- A quick-release clamp holds a robot's arm on a sloping 2 mm plate, but is itself fixed by a single M6 screw. This part must stop it from turning.
- Datum: that screw, with y up the slope and x across.
- Clamp body: x from -32 to 26.5, top edge at y = 26.8, corners of radius 4, 16 high.
- The plate has 2.7 holes at y = 31, at x = ±2.7, ±24 and ±29.3. It is flat up to y = 44.
- A sideways knock of 10 N on the gripper, 240 from the screw, gives 2.4 N m.
- 1,500 a year, indoors.

The clamp's straight top edge is the best thing to hold, so a flat strip lies along it with a gap of 0.2. The clamp can turn only about 0.2 / 22.5 rad, or half a degree, before it touches.

The 2.4 N m then presses on the strip with 2.4 / 0.0225 = 107 N at the shorter end. Three M2.5 screws carry that easily. They use the holes at -29.3, -2.7 and 24, which lie nearly symmetrically over the off-centre clamp.

The strip is 66 x 8, with a 3.5 wide prong at each end that reaches down beside the clamp's corners, 0.2 to 0.3 clear of its sides.

It is laser-cut from 2 mm 5052-H32, which needs no tool for 1,500 pieces, and anodised black.

The model, in build123d:

```python
"""Buckle strip."""

from functools import cache
from build123d import *

SIDES = (1, -1)  # signs of x
T = 2
CLEAR = {2: 2.2, 2.5: 2.7, 3: 3.4, 4: 4.5, 5: 5.5, 6: 6.6}  # clearance holes
STRIP_D = 15
STRIP, STRIP_X, STRIP_SCREWS = (66, 8), -2.7, (-29.3, -2.7, 24)
CUT = Mode.SUBTRACT


def both(*points):
    """The points, and their mirror images in x."""
    return [(s * x, y) for s in SIDES for x, y in points]


def drill(d, *points):
    """Holes in the sketch that is being drawn."""
    with Locations(*points):
        Circle(d / 2, mode=CUT)


@cache
def make_buckle_strip():
    """Lies along the buckle's upper edge, and keeps it from turning on its one screw.

    Here y runs down the slope, and that screw is at (0, 46); x is as in the brief.
    """
    with BuildPart() as strip:
        with BuildSketch() as outline:
            with Locations((STRIP_X, STRIP_D)):
                Rectangle(*STRIP)
                with Locations(*both((STRIP[0] / 2 - 1.75, STRIP[1] / 2))):
                    Rectangle(3.5, STRIP[1])
            fillet(outline.vertices().group_by(Axis.Y)[0], 3)
            fillet(outline.vertices().group_by(Axis.Y)[-1], 1)
            drill(CLEAR[2.5], *[(x, STRIP_D) for x in STRIP_SCREWS])
        extrude(amount=T)
    return strip.part


result = make_buckle_strip()
```
